We need the clear upper half of a sealed buoy hull. Sunlight must reach a solar panel under it, and lamps must show through.

Take the centre of the joint plane as datum, z up. The lower half has a seal groove on radius 187.5, 6.6 wide, floor at z -6.8; you must press its 5 mm O-ring to 3.6. The collar round the groove tops out at z 0 and reaches radius 194.3. Outside it stand twelve lands at z -4 on a 410 circle, first at 10°. Each is the end of a hollow pillar, 24 wide outside and 16 inside. A 10 mm bolt passes each, with an 18 mm washer under its head at z 22, and pulls with 0.7 to 1.5 kN for good.

Above z 1, equipment inside reaches 178 from the datum. Pressure is 50 kPa from outside or 37 kPa from inside. Expect knocks, salt water and strong sun. Yearly need: 600.

UV-stabilised polycarbonate is clear and takes knocks. Injection moulding gives the shell, tongue and bosses in one piece.

The inside radius of 180 clears the equipment by 2. With a 4 mm wall, buckling comes at 1.21 x 2,300 x (4/182)² / 5 = 0.27 MPa, five times the sea's pressure.

A tongue 4.4 wide reaches to z -3.2, which leaves 3.6 above the groove's floor. The twelve bosses go down to z -4 and bottom on the lands, so they set the squeeze and bolt force does not. Their side walls run over the collar into the tongue and stiffen it.

Each boss is cored to keep the wall even, under a 4.5 mm floor. The washer bears on π/4 x (18² - 11²) = 159 mm², so 1.5 kN gives 9.4 MPa, below the 14 that polycarbonate bears for good. A 5 mm fillet eases the corner where shell meets rim. The sprue is cut off at a small flat on the crown.

The model, in FreeCAD:

```python
"""Dome."""

import math
import FreeCAD as App
import Part
from FreeCAD import Vector

HULL_R = 184
WALL = 4
INNER_R = HULL_R - WALL
DRAFT = 1
SLOPE = math.tan(math.radians(DRAFT))
LIP = 3  # the rim is a plate with a turned-down lip
EDGE_R = 2
RIB_TIP = 2.2
RIM_R, RIM_LOW, RIM_TOP = 222, 10, 19
BOSS_TOP = 22
DOME_BLEND = 5
GATE_R = 3.5  # a small flat at the crown, where the sprue is cut off
BOLTS, BOLT_R, BOLT_START = 12, 205, 10
BOLT_HOLE = 11
BOSS_D, BOSS_DROP = 24, 4  # the clear bosses reach down past the collar's edge
BOSS_BORE = 15
BOSS_FLOOR = 4.5
SEAL_BORE, SEAL_CORD = 370, 5
SEAL_R = (SEAL_BORE + SEAL_CORD) / 2
GROOVE_W = 6.6
TONGUE_W, TONGUE_DROP = 4.4, 3.2
LAND = 3.5
COLLAR_R = SEAL_R + GROOVE_W / 2 + LAND
AXIS = Vector(0, 0, 1)


def polar(r, angle):
    return r * math.cos(math.radians(angle)), r * math.sin(math.radians(angle))


def across(radius, z):
    """How far from the axis a sphere lies at height z."""
    return math.sqrt(radius**2 - z**2)


BOLT_ANGLES = [BOLT_START + k * 360 / BOLTS for k in range(BOLTS)]
BOLT_SPOTS = [polar(BOLT_R, angle) for angle in BOLT_ANGLES]


def line(a, b):
    return Part.LineSegment(a, b).toShape()


def arc(a, middle, b):
    return Part.Arc(a, middle, b).toShape()


def rounding(before, corner, after, radius):
    """Start, middle and end of the arc that rounds a corner between two straight lines."""
    u = (before - corner).normalize()
    v = (after - corner).normalize()
    half = u.getAngle(v) / 2
    inward = (u + v).normalize()
    reach = radius / math.tan(half)
    middle = corner + inward * (radius / math.sin(half) - radius)
    return corner + u * reach, middle, corner + v * reach


def blend(ball, radius, level):
    """Start, middle and end of the arc that leads from a sphere into the plane at that height."""
    centre = Vector(across(ball + radius, level + radius), 0, level + radius)
    on_ball = centre * (ball / (ball + radius))
    on_plane = centre - Vector(0, 0, radius)
    middle = centre + (on_ball + on_plane - centre * 2).normalize() * radius
    return on_ball, middle, on_plane


def sphere_arc(a, b, radius):
    """An arc about the origin."""
    return arc(a, (a + b).normalize() * radius, b)


def hanging_rib(inner, outer, low, high):
    """A radial rib from radius inner to outer, drafted from its lowest edge."""
    root = RIB_TIP / 2 + (high - low) * SLOPE
    profile = Part.makePolygon([
        Vector(inner, -RIB_TIP / 2, low),
        Vector(inner, RIB_TIP / 2, low),
        Vector(inner, root, high),
        Vector(inner, -root, high),
        Vector(inner, -RIB_TIP / 2, low),
    ])
    return Part.Face(profile).extrude(Vector(outer - inner, 0, 0))


def pillar_outline(half, back, corner, z):
    a, b = Vector(BOLT_R, -half, z), Vector(back, -half, z)
    c, d = Vector(back, half, z), Vector(BOLT_R, half, z)
    first = rounding(a, b, c, corner)
    second = rounding(b, c, d, corner)
    return Part.Wire([
        line(a, first[0]),
        arc(*first),
        line(first[2], second[0]),
        arc(*second),
        line(second[2], d),
        arc(d, Vector(BOLT_R + half, 0, z), a),
    ])


def pillar_block(width, back, root, tip):
    """Round about the bolt and square toward the collar at radius back; drafted from the height root to the height tip."""
    inset = abs(tip - root) * math.tan(math.radians(DRAFT * 0.6))
    return Part.makeLoft([
        pillar_outline(width / 2, back, 1, root),
        pillar_outline(width / 2 - inset, back + inset, 1 - inset, tip),
    ], True, True)


def dome_boss(plate):
    """Shaped like the lower half's pillar that it stands on; its side walls run over the collar's edge into the tongue."""
    boss = pillar_block(BOSS_D + 0.4, SEAL_R, plate + 1, -BOSS_DROP)
    boss = boss.cut(pillar_block(BOSS_BORE + 1, SEAL_R - TONGUE_W, -BOSS_DROP, plate))
    collar = Part.makeCone(COLLAR_R + 1.4, COLLAR_R + 1.2, 2 * BOSS_DROP, Vector(0, 0, 0.6 - 2 * BOSS_DROP))
    return boss.cut(collar).removeSplitter()


plate, crown = RIM_TOP - WALL, across(HULL_R, GATE_R)
flare, rib_r = (plate + TONGUE_DROP) * SLOPE, BOLT_R + BOSS_D / 2 - 2

# section in the XZ plane
outer_blend = blend(HULL_R, DOME_BLEND, RIM_TOP)
inner_blend = blend(INNER_R, WALL - 0.5, plate)
rim_top = Vector(RIM_R - 0.2, 0, RIM_TOP)
rim_low = Vector(RIM_R, 0, RIM_LOW)
lip_low = Vector(RIM_R - LIP, 0, RIM_LOW)
lip_root = Vector(RIM_R - LIP - 0.2, 0, plate)
outer_root = Vector(SEAL_R + TONGUE_W / 2 + flare, 0, plate)
outer_tip = Vector(SEAL_R + TONGUE_W / 2, 0, -TONGUE_DROP)
inner_tip = Vector(SEAL_R - TONGUE_W / 2, 0, -TONGUE_DROP)
inner_root = Vector(SEAL_R - TONGUE_W / 2 - flare, 0, plate)
chamfer = 0.3
rise, out = polar(chamfer, DRAFT)

path = [
    outer_blend,
    rounding(outer_blend[2], rim_top, rim_low, EDGE_R),
    (rim_low,),
    (lip_low,),
    rounding(lip_low, lip_root, outer_root, 1),
    rounding(lip_root, outer_root, outer_tip, 1),
    (outer_tip + Vector(out, 0, rise),),
    (outer_tip - Vector(chamfer, 0, 0),),
    (inner_tip + Vector(chamfer, 0, 0),),
    (inner_tip + Vector(-out, 0, rise),),
    rounding(inner_tip, inner_root, inner_blend[2], 1),
    inner_blend[::-1],
]
top, gate, ceiling = Vector(0, 0, crown), Vector(GATE_R, 0, crown), Vector(0, 0, INNER_R)
edges = [line(top, gate), sphere_arc(gate, outer_blend[0], HULL_R)]
for k, stop in enumerate(path):
    if k > 0:
        edges.append(line(path[k - 1][-1], stop[0]))
    if len(stop) == 3:
        edges.append(arc(*stop))
edges += [sphere_arc(inner_blend[0], ceiling, INNER_R), line(ceiling, top)]
dome = Part.Face(Part.Wire(edges)).revolve(Vector(0, 0, 0), AXIS, 360)

# bolt bosses bottom on the lower half's lands and so fix the seal's squeeze
boss = dome_boss(plate)
rib = hanging_rib(rib_r, RIM_R - 1, RIM_LOW + 0.5, plate + 1)
added = []
for angle in BOLT_ANGLES:
    added.append(boss.rotated(Vector(0, 0, 0), AXIS, angle))
    added.append(rib.rotated(Vector(0, 0, 0), AXIS, angle))
for x, y in BOLT_SPOTS:
    added.append(Part.makeCone(BOSS_D / 2 - 1.5, BOSS_D / 2 - 2, BOSS_TOP - plate - 1, Vector(x, y, plate + 1)))
dome = dome.multiFuse(added).removeSplitter()

holes = []
for x, y in BOLT_SPOTS:
    floor = BOSS_TOP - BOSS_FLOOR
    holes.append(Part.makeCone(BOSS_BORE / 2, BOSS_BORE / 2 - 0.1, WALL, Vector(x, y, floor - WALL)))
    holes.append(Part.makeCone(BOLT_HOLE / 2 + 0.1, BOLT_HOLE / 2, BOSS_FLOOR, Vector(x, y, floor)))

result = dome.cut(holes).removeSplitter()
Part.show(result)
```
